- Ties together the front and rear mounts of two hip servos under the chest of a 500 mm walking robot.
- Datum: the chest floor's underside, midway between the two vertical hip axes, which are 77 mm apart.
- Mount faces: 21 mm ahead of the axes and 49 behind, each 28 wide and centred on its axis. M2.5 threads lie 4 and 28 mm down, on the centre line and 10.5 to each side.
- Round each axis a fixed boss of 31 mm, with the bearing in it, reaches 55.5 mm down. Screw heads beside it end 52.7 mm down; the leg's yoke turns from 56.5 down.
- A 2 mm lead, already in place, leaves each rear mount on its centre line, 16 mm down. Its split grommet needs an 11 mm hole.
- Load: 3.2 N m tilting one leg's mounts sideways. Indoor use, with falls.
- Ten a year.

Only 3.8 mm is free between the screw heads and the turning yoke, so the floor must be thin. I fold floor and both walls from one 1.5 mm sheet of 5052; at ten a year it needs no tooling. The floor clears the heads by 0.8 mm and the yoke by 1.5. Holes of 33 mm leave 1 mm round each boss.

The walls stand 70 mm apart inside, against the mounts. They rise from tongues 48 mm wide and spread to 105 mm across both mounts. In front, two screws a side are enough: half of 3.2 N m over their 24 mm spacing is 67 N each. At the back the lead's slot runs through the centre line, so four screws go to the outer threads. The slots open upward, and the part slides up over the leads. Screw holes are 3.2 mm, to take up the error of the bends. The floor has a window between the hips.

The part in CadQuery (millimetres):

```python
"""Pelvis. A floor under the hip servos, and two walls that rise from tongues between the legs and tie the servos' mounts, here called blocks, together.

z = 0 is this floor's underside, 55 mm below the chest floor's underside, and z points up.
y points backward from the hip axes, so REAR is the front wall's outer face and FRONT the rear wall's.
"""

import cadquery as cq

SHEET, HEAVY = 1.5, 2  # frames; yokes and soles. Bends have one thickness as inside radius
CASE_L = 56
CASE_NEAR = -14
CASE_FAR = CASE_NEAR + CASE_L
LEAD_Z = 16
BLOCK_W = 28
BLOCK_T = 6
BLOCK_X = (CASE_NEAR - 4, CASE_FAR + 4)
NEAR, FAR = BLOCK_X[0] - BLOCK_T / 2, BLOCK_X[1] + BLOCK_T / 2  # the blocks' outer faces
REAR, FRONT = NEAR - SHEET, FAR + SHEET  # the same, over a cover
HALF = BLOCK_W / 2
FACE_Z = (4, 28)
FACE_Y = 10.5
FACE_PAIR = [(0, z) for z in FACE_Z]  # y, z: in their faces
FACE_CORNERS = [(y, z) for y in (-FACE_Y, FACE_Y) for z in FACE_Z]
LEAD_HOLE = 11
LEAD_SLOT = 4.5  # opens that hole to the edge of a cover that slides on along the block
REACH = 36
HIP_X = 38.5
THIGH = 115
SHIN = 120
ANKLE_Z = HEAVY + REACH
KNEE_Z = ANKLE_Z + SHIN
HIP_Z = KNEE_Z + THIGH
PELVIS_Z = HIP_Z + REACH + 1.5  # underside of the pelvis
FLOOR_Z = 365.5  # underside of the chest
SET_HOLE = 3.2  # for screws in a bent wall
PELVIS_EAR, PELVIS_TONGUE, PELVIS_NOTCH = 73, 24, 14
PELVIS_HALF, PELVIS_WINDOW = HIP_X + HALF, (-16, 16, -12, 40, 5)  # a window in its floor, between the hips
BOSS_HOLE = 33


def pins(plane, points, d):
    """Cylinders through a sheet on a plane, to cut holes at the points."""
    return plane.pushPoints(points).circle(d / 2).extrude(SHEET)


def panel(plane, u0, u1, v0, v1, r=0):
    """A sheet on a plane, between four lines, with corners of radius r."""
    outline = cq.Sketch().rect(u1 - u0, v1 - v0)
    if r:
        outline = outline.vertices().fillet(r)
    return plane.center((u0 + u1) / 2, (v0 + v1) / 2).placeSketch(outline).extrude(SHEET)


def bent(outer, inner, root, high):
    """A tongue that runs from its root in the floor to a wall and bends square up it."""
    return (
        cq.Workplane("YZ")
        .polyline([(root, 0), (outer, 0), (outer, high), (inner, high), (inner, SHEET), (root, SHEET)])
        .close()
        .extrude(PELVIS_TONGUE, both=True)
        .edges(cq.selectors.NearestToPointSelector((0, inner, SHEET)))
        .fillet(SHEET)
        .edges(cq.selectors.NearestToPointSelector((0, outer, 0)))
        .fillet(2 * SHEET)
    )


PELVIS_FRONT, PELVIS_REAR = ([(s * HIP_X + y, FLOOR_Z - PELVIS_Z - z) for s in (-1, 1) for y, z in holes] for holes in (FACE_PAIR, FACE_CORNERS))

high, roots = FLOOR_Z - PELVIS_Z - 0.2, (NEAR + SHEET + 1, FAR - SHEET - 1)
floor = cq.Workplane("XY")
front = cq.Workplane("XZ", origin=(0, NEAR, 0))
rear = cq.Workplane("XZ", origin=(0, FRONT, 0))

pelvis = (
    panel(floor, -PELVIS_EAR, PELVIS_EAR, REAR, FRONT, 4)
    .cut(panel(floor, -PELVIS_TONGUE - SHEET, PELVIS_TONGUE + SHEET, REAR, roots[0]))
    .cut(panel(floor, -PELVIS_TONGUE - SHEET, PELVIS_TONGUE + SHEET, roots[1], FRONT))
    .cut(pins(floor, [(-HIP_X, 0), (HIP_X, 0)], BOSS_HOLE))
    .cut(panel(floor, *PELVIS_WINDOW))
)

front_wall = panel(front, -PELVIS_HALF, PELVIS_HALF, PELVIS_NOTCH, high, 1).cut(pins(front, PELVIS_FRONT, SET_HOLE))
rear_wall = panel(rear, -PELVIS_HALF, PELVIS_HALF, PELVIS_NOTCH, high, 1).cut(pins(rear, PELVIS_REAR, SET_HOLE))
for x in (-HIP_X, HIP_X):  # the rear wall slides up over the leads
    z = FLOOR_Z - PELVIS_Z - LEAD_Z
    rear_wall = rear_wall.cut(pins(rear, [(x, z)], LEAD_HOLE))
    rear_wall = rear_wall.cut(panel(rear, x - LEAD_SLOT / 2, x + LEAD_SLOT / 2, z, z + LEAD_Z))

pelvis = (
    pelvis
    .union(bent(REAR, NEAR, roots[0], high))
    .union(bent(FRONT, FAR, roots[1], high))
    .union(front_wall)
    .union(rear_wall)
)

result = pelvis
```
